- Job: hold an upright parking leg, a guided linear actuator, in front of a street robot's chassis.
- Datum: the chassis's vertical pad, at the height of the actuator's flange seat.
- Chassis pad: 80 mm wide, centred on the leg; it runs from 33 above the datum to 62 below. Its four M6 threads are 28 to either side of the leg, 26 and 49 below the datum, and 10.5 deep.
- Actuator: axis 45 mm in front of the pad. Its 56 mm square flange rests on the bracket from above and has four 5.5 mm holes at 42 x 42. A 32 mm tube passes down through the bracket.
- Load: 1,000 N upward from the ground, and up to 50 N m across the leg's guide.
- Outdoors, close to the road; dry weather with dust and grit.
- Three a year.

The ground pushes the actuator's flange up, off its seat, so the screws there work in tension and need a good thread. An 8 mm steel plate gives M5 a full 8 mm, without nuts under the shelf.

One bend makes the part: a shelf 77 long and 76 wide, and a leg 58 deep against the pad. The inside radius is 12, one and a half times the thickness. The shelf has a 33 mm hole for the tube.

The leg carries 1,000 N x 41 mm = 41 N m, plus the guide's 50. At the upper pair of 6.6 mm holes the section is 62.8 x 8, so the stress is 91,000 / 670 = 136 MPa, against a yield of 235. Four M6 screws hold it, with the lower pair 49 below the seat, because the push pries the bottom of the leg away from the chassis.

Its outline is laser-cut and bent. All nine holes are made after that: the nearest start only 2 to 3 mm from the bend, which would pull them oval. Then it is tapped and painted against rust.

The model, in build123d:

```python
"""Front leg bracket. The origin is the datum; x, which is called REAR below, points forward from the pad here."""

from build123d import *

LEG_FLANGE = 56
LEG_PITCH = 42
LEG_TUBE = 32
LEG_OUT = 45
BRACKET_T = 8
BRACKET_W = 76
BRACKET_LOW = 58
BRACKET_Y = 28
BRACKET_ROWS = (-26, -49)
UP = Vector(0, 0, 1)
REAR = Vector(1, 0, 0)
STANDING = (Align.CENTER, Align.CENTER, Align.MIN)
CLEAR = {3: 3.4, 4: 4.5, 5: 5.5, 6: 6.6, 8: 9}


def spot(at, way=UP, x=None):
    """A place whose z points this way."""
    return Location(Plane(origin=at, x_dir=x, z_dir=way))


def grid(pitch, centre=(0, 0)):
    return [(centre[0] + a * pitch[0] / 2, centre[1] + b * pitch[1] / 2) for a in (-1, 1) for b in (-1, 1)]


def pegs(points, d, z0, z1, mode=Mode.ADD):
    """Round bosses along z in the part that is being built."""
    with Locations(*[(x, y, min(z0, z1)) for x, y in points]):
        Cylinder(d / 2, abs(z1 - z0), align=STANDING, mode=mode)


def holes(points, d, z0, z1):
    pegs(points, d, z0, z1, Mode.SUBTRACT)


def bores(places, d, depth):
    """Holes that enter at these places, against their z."""
    with Locations(*places):
        Cylinder(d / 2, depth, align=(Align.CENTER, Align.CENTER, Align.MAX), mode=Mode.SUBTRACT)


def rounded(points, radii):
    """A polygon with a radius at each corner."""
    with BuildSketch() as shape:
        Polygon(*points, align=None)
        for p, r in zip(points, radii if isinstance(radii, (list, tuple)) else [radii] * len(points)):
            if r:
                fillet(shape.vertices().sort_by_distance((*p, 0))[0], r)
    return shape.sketch if shape.sketch.face().normal_at().Z > 0 else Sketch([-shape.sketch.face()])


def bent(points, t, radii=None):
    """The section of sheet t thick, which lies to the left of these points; radii are the inside ones."""
    p = [Vector(*q) for q in points]
    ways = [(b - a).normalized() for a, b in zip(p, p[1:])]
    lefts = [Vector(-w.Y, w.X) for w in ways]
    other = [p[0] + lefts[0] * t, *(q + (a + b) * (t / (1 + a.dot(b))) for q, a, b in zip(p[1:], lefts, lefts[1:])), p[-1] + lefts[-1] * t]
    turns = [(r, a.cross(b).Z > 0) for r, a, b in zip(radii or [t] * len(p), ways, ways[1:])]
    return rounded([(q.X, q.Y) for q in p + other[::-1]], [0, *(r + t * left for r, left in turns), 0, 0, *(r + t * (not left) for r, left in turns[::-1]), 0])


BRACKET_HOLES = [spot((0, s * BRACKET_Y, z), REAR) for z in BRACKET_ROWS for s in (-1, 1)]

with BuildPart() as bracket:
    extrude(Plane.XZ * bent([(LEG_OUT + LEG_FLANGE / 2 + 4, 0), (0, 0), (0, -BRACKET_LOW)], BRACKET_T, [1.5 * BRACKET_T]), amount=BRACKET_W / 2, both=True)
    fillet([e for e in bracket.edges() if abs(e.length - BRACKET_T) < 0.01 and e.geom_type == GeomType.LINE], 6)
    holes([(LEG_OUT, 0)], LEG_TUBE + 1, -BRACKET_T, 0)
    holes(grid((LEG_PITCH, LEG_PITCH), (LEG_OUT, 0)), 5, -BRACKET_T, 0)
    bores([hole * Pos(0, 0, BRACKET_T) for hole in BRACKET_HOLES], CLEAR[6], BRACKET_T)

result = bracket.part
```
